A screwdriving head rises and falls 100 mm on this part, which itself hangs on a carriage that runs sideways. Datum: middle of the plane that carries the vertical rails; heights up, depth to the rear.

The carriage's face is at depth 41. It has M5 threads at heights -52.5 and 42.5, 14 mm either side of the middle, with a 6 mm dowel between each pair. Two 12 mm rails, 145 mm long, are centred at height 0, 27 mm either side. A 9 mm belt runs in front on 22 mm wheels at heights -98 and 118. The upper wheel sits on a motor 57 mm square and 98 mm long (47.14 hole square, 38.1 pilot), which points forward. A sheet box 68 mm wide reaches over the motor, with M3 nuts in its sides at heights 99 and 135, depth 29.

Seen from the front, two buffers with M4 studs stand in line with the right rail at heights -77.5 and 77.5. A home sensor sits in line with the left rail at height 85, on two M3 screws 19 mm apart sideways, and its lead leaves through a 6.5 mm hole between them. Each wheel has a belt guard on M3 screws 23 mm either side of the middle. An 8 mm plate closes each end, with M3 screws 37 mm either side at depths 4 and 37. The lower wheel's pin, 8 mm across and 5.3 mm over its flats, slides 6 mm up and 1.5 mm down, and an M3 screw from below draws the belt tight.

The slide weighs 4.9 kg loaded. Driving a screw pushes it up with 66 N, 81 mm in front of the datum. Two per machine, 600 a year.

The push of 66 N at 81 mm makes 5.3 N m, which bends the bed. Sideways starts and stops twist it, as the head hangs in front. A closed box is many times stiffer in twist than an open channel of the same weight, and stiff in bending too, so I extrude one in 6063-T6, 80 x 41 mm with walls of about 6 mm and a rib 1.5 mm high in front for the rail's shoulder, cut to 261 mm and anodised. That uses 157 m a year.

The motor won't fit inside 29 mm of depth, so the rear wall is open from height 76 to the top. The motor goes in from behind and bolts to the front wall. The lower 188 mm stay closed, where the carriage holds on.

The motor box's sides go inside and are screwed through the walls. The inside is extruded 68.2 mm wide. That alone would leave 0.2 mm for the box's paint and bends and for an extrusion that varies by a few tenths, and the box could jam. So I mill the window and the inside faces above height 76 to 68.6 mm wide, which leaves the box 0.6 mm. The cut runs from the back to depth 22, 1 mm further than the box's sides reach.

The M5 screws clamp the rear wall. Holes of 9.5 mm in the front wall, between the rails, let their heads and the key through. An 18 mm hole at the back gives a socket access to the lower wheel's nut. One rail lies against a milled shoulder, which sets it straight.

The dowels are 95 mm apart. With two round holes of 6.02 mm, the bed would go on only where its spacing and the carriage's agree within 0.02 mm. So only the lower hole is round, and the upper one is an upright slot, 6.02 mm wide and 9 mm long.

CAD program (build123d, mm):

```python
"""Z bed. Grooved box section with the rails on z = 0; the motor sits in a window of its rear wall.

x runs up, y to the left as seen from the front, and z forward, so that a depth is -z.
"""

import math
from build123d import *

PITCH = {3: 0.5, 4: 0.7, 5: 0.8, 6: 1.0, 8: 1.25}
CLEAR = {3: 3.4, 4: 4.5, 5: 5.5, 6: 6.6, 8: 9.0}
COUNTERBORE = {3: 6.2, 4: 7.8, 5: 9.5, 6: 11.0}
DOWEL_SLIP = 6.02
GROMMET_HOLE = 6.5
WEB = 6
MOTOR_HOLES = 47.14
MOTOR_PILOT = 38.1
SLACK, TENSION, DRAW_Z = 6, 1.5, -2.7  # the idler's way toward the motor and away from it; z of its draw hole
PIN_NECK_D = 8
FLAG_REACH = 7
SENSOR_HOLES = 19
BUFFER_D = 10
MGN12 = dict(w=12, h=8, pitch=25, m=3, seat=3.5, block=27, top=13, gap=3, across=20, deep=3.5)
LONG_BLOCK = (45, 20)
DATUM_W, DATUM_H = 3, 1.5  # the milled shoulder that a master rail lies against
BEAM_Z = 519
RAIL_SPREAD = 27
X_CARRIAGE_W = 108
X_EAR = 13
Z_TRAVEL = 100
Z_MID = 524
Z_BED = (-112, 149)
Z_BED_W = 80
Z_BED_D = 41
Z_END_T = 8
Z_RAIL_L = Z_TRAVEL + LONG_BLOCK[0]
Z_IDLER, Z_MOTOR = -98, 118
Z_MOUNT = [(x, y * (X_CARRIAGE_W - X_EAR) / 2) for x in (-14, 14) for y in (-1, 1)]
Z_DOWELS = [(0, y) for _, y in Z_MOUNT[:2]]
Z_END_SCREWS = [(y, z) for y in (-37, 37) for z in (-4, -37)]
Z_CARRIAGE = (56, 100)
GUARD_SCREWS = [(0, -23), (0, 23)]
BOX_W = Z_BED_W - 2 * WEB
Z_ROOM, Z_WINDOW, Z_WINDOW_R = BOX_W + 0.2, (76, Z_BED[1] + 10), 7
Z_WINDOW_W, Z_WINDOW_FLOOR = BOX_W + 0.6, -22  # room for the motor box's paint and bends, to 1 mm past its sides
BOX_SCREWS = [(-12, -22), (-12, -58)]
X, Y, Z = Vector(1, 0, 0), Vector(0, 1, 0), Vector(0, 0, 1)
CUT = Mode.SUBTRACT
ON_BASE = (Align.CENTER, Align.CENTER, Align.MIN)


def span(size):
    return sorted(size) if isinstance(size, tuple) else (-size / 2, size / 2)


def grid(dx, dy, at=(0, 0)):
    return [(at[0] + i * dx / 2, at[1] + j * dy / 2) for i in (-1, 1) for j in (-1, 1)]


def on_x(x, points):
    return [(x, y, z) for y, z in points]


def on_z(z, points):
    return [(x, y, z) for x, y in points]


def block(x, y, z, mode=Mode.ADD, r=0, about=Axis.Z):
    """A pad or pocket; each size is a centred width or a (from, to) pair, and r rounds the edges along one axis."""
    spans = [span(s) for s in (x, y, z)]
    with BuildPart() as pad:
        with Locations(tuple((a + b) / 2 for a, b in spans)):
            Box(*(b - a for a, b in spans))
        if r:
            fillet(pad.edges().filter_by(about), r)
    add(pad.part, mode=mode)


def boss(d, length, points=((0, 0, 0),), way=Z, mode=Mode.ADD):
    with Locations(*(Plane(p, z_dir=way) for p in points)):
        Cylinder(d / 2, length, align=ON_BASE, mode=mode)


def holes(d, depth, points=((0, 0, 0),), way=Z):
    boss(d, depth, points, way, CUT)


def turned(profile, points=((0, 0, 0),), way=Z, mode=Mode.ADD):
    """A revolved feature from (diameter, height) pairs."""
    with BuildPart() as body:
        with BuildSketch(Plane.XZ):
            Polygon(*((d / 2, z) for d, z in profile), align=None)
        revolve(axis=Axis.Z)
    with Locations(*(Plane(p, z_dir=way) for p in points)):
        add(body.part, mode=mode)


def tapped(m, depth, points, way):
    """Blind threads, with the tap drill running 2.5 pitches further."""
    core, floor = round(m - PITCH[m], 1), depth + 2.5 * PITCH[m]
    turned([(0, 0), (m, 0), (m, depth), (core, depth), (core, floor), (0, floor + 0.18 * core)], points, way, CUT)


def countersunk(m, depth, points, way):
    turned([(0, 0), (2.24 * m, 0), (CLEAR[m], (2.24 * m - CLEAR[m]) / 2), (CLEAR[m], depth), (0, depth)], points, way, CUT)


def profile(corners, axis, size, mode=Mode.ADD):
    """Extrudes an outline along X (corners are y, z), Y (x, z) or Z (x, y); a third number rounds that corner."""
    start, end = span(size)
    plane = Plane.YZ.offset(start) if axis == X else Plane.XZ.offset(-start) if axis == Y else Plane.XY.offset(start)
    with BuildSketch(plane) as face:
        Polygon(*(c[:2] for c in corners), align=None)
        for c in corners:
            if len(c) > 2:
                fillet(face.vertices().sort_by_distance((c[0], c[1], 0))[0], c[2])
    extrude(face.sketch, end - start, dir=axis, mode=mode)


def slots(length, width, depth, points, way=Z, along=X):
    with BuildSketch(*(Plane(p, x_dir=along, z_dir=way) for p in points)) as face:
        SlotOverall(length, width)
    extrude(face.sketch, depth, dir=way, mode=CUT)


def rail_holes(guide, length):
    count = int((length - 15) // guide["pitch"]) + 1
    return [(k - (count - 1) / 2) * guide["pitch"] for k in range(count)]


def drive_seats(motor, idler, y, floor, end):
    """The motor's pilot bore and the idler's slot in the web of a bed; the fitter tensions the belt with an M3 screw through the bed's end."""
    away = math.copysign(1, idler - motor)
    holes(MOTOR_PILOT + 0.05, WEB - floor, [(motor, y, floor - WEB)])
    slots(SLACK + TENSION + PIN_NECK_D + 2.5, CLEAR[5], WEB, [(idler + away * (TENSION - SLACK) / 2, y, floor - WEB)])
    holes(CLEAR[3], abs(end - idler), [(idler, y, floor + DRAW_Z)], away * X)


def datum(guide, y, length):
    """The shoulder beside a master rail; a second rail is lined up by running the carriage along."""
    edge = y - guide["w"] / 2
    block(length, (edge - DATUM_W, edge), (0, DATUM_H))


def sensor_screws(x, y):
    return [(x, y + s * SENSOR_HOLES / 2) for s in (-1, 1)]


Z_BED_SCREWS, Z_BED_DOWELS = ([(BEAM_Z - Z_MID + y, x) for x, y in spots] for spots in (Z_MOUNT, Z_DOWELS))
Z_SENSOR = (Z_TRAVEL + Z_CARRIAGE[0]) / 2 + FLAG_REACH

half = Z_BED_W / 2
with BuildPart() as bed:
    block(Z_BED, Z_BED_W, (-Z_BED_D, 0), r=1, about=Axis.X)
    block(Z_BED, Z_ROOM, (WEB - Z_BED_D, -WEB), CUT, r=0.5, about=Axis.X)
    for s in (-1, 1):
        profile([(s * half, -13), (s * (half - 1.5), -14.5), (s * (half - 1.5), -19.5), (s * half, -21)], X, Z_BED, CUT)
        countersunk(3, WEB, [(Z_BED[1] + Z_END_T + z, s * half, -Z_BED_D - y) for y, z in BOX_SCREWS], -s * Y)
    block(Z_WINDOW, Z_WINDOW_W, (-Z_BED_D, Z_WINDOW_FLOOR), CUT, r=Z_WINDOW_R)  # also mills the inside faces
    datum(MGN12, -RAIL_SPREAD, Z_BED)
    drive_seats(Z_MOTOR, Z_IDLER, 0, 0, Z_BED[0])
    holes(4, WEB, on_z(0, grid(MOTOR_HOLES, MOTOR_HOLES, (Z_MOTOR, 0)) + [(x, -RAIL_SPREAD) for x in span(Z_RAIL_L + BUFFER_D)]), -Z)
    holes(3, WEB, on_z(0, [(x, s * RAIL_SPREAD) for x in rail_holes(MGN12, Z_RAIL_L) for s in (-1, 1)]), -Z)
    tapped(3, 7, on_z(0, sensor_screws(Z_SENSOR, RAIL_SPREAD)), -Z)
    holes(GROMMET_HOLE, WEB, [(Z_SENSOR, RAIL_SPREAD, 0)], -Z)
    holes(3, WEB, [(wheel + x, y, 0) for wheel in (Z_MOTOR, Z_IDLER) for x, y in GUARD_SCREWS], -Z)
    holes(COUNTERBORE[5], WEB, on_z(0, Z_BED_SCREWS), -Z)
    holes(CLEAR[5], WEB, on_z(-Z_BED_D, Z_BED_SCREWS))
    holes(DOWEL_SLIP, WEB, on_z(-Z_BED_D, Z_BED_DOWELS[:1]))
    slots(9, DOWEL_SLIP, WEB, on_z(-Z_BED_D, Z_BED_DOWELS[1:]))  # upright, for the spread in the dowels' spacing
    tapped(3, 9, on_x(Z_BED[0], Z_END_SCREWS), X)
    tapped(3, 9, on_x(Z_BED[1], Z_END_SCREWS), -X)
    holes(18, WEB, [(Z_IDLER, 0, -Z_BED_D)])  # for the socket on the idler's nut

result = bed.part
```
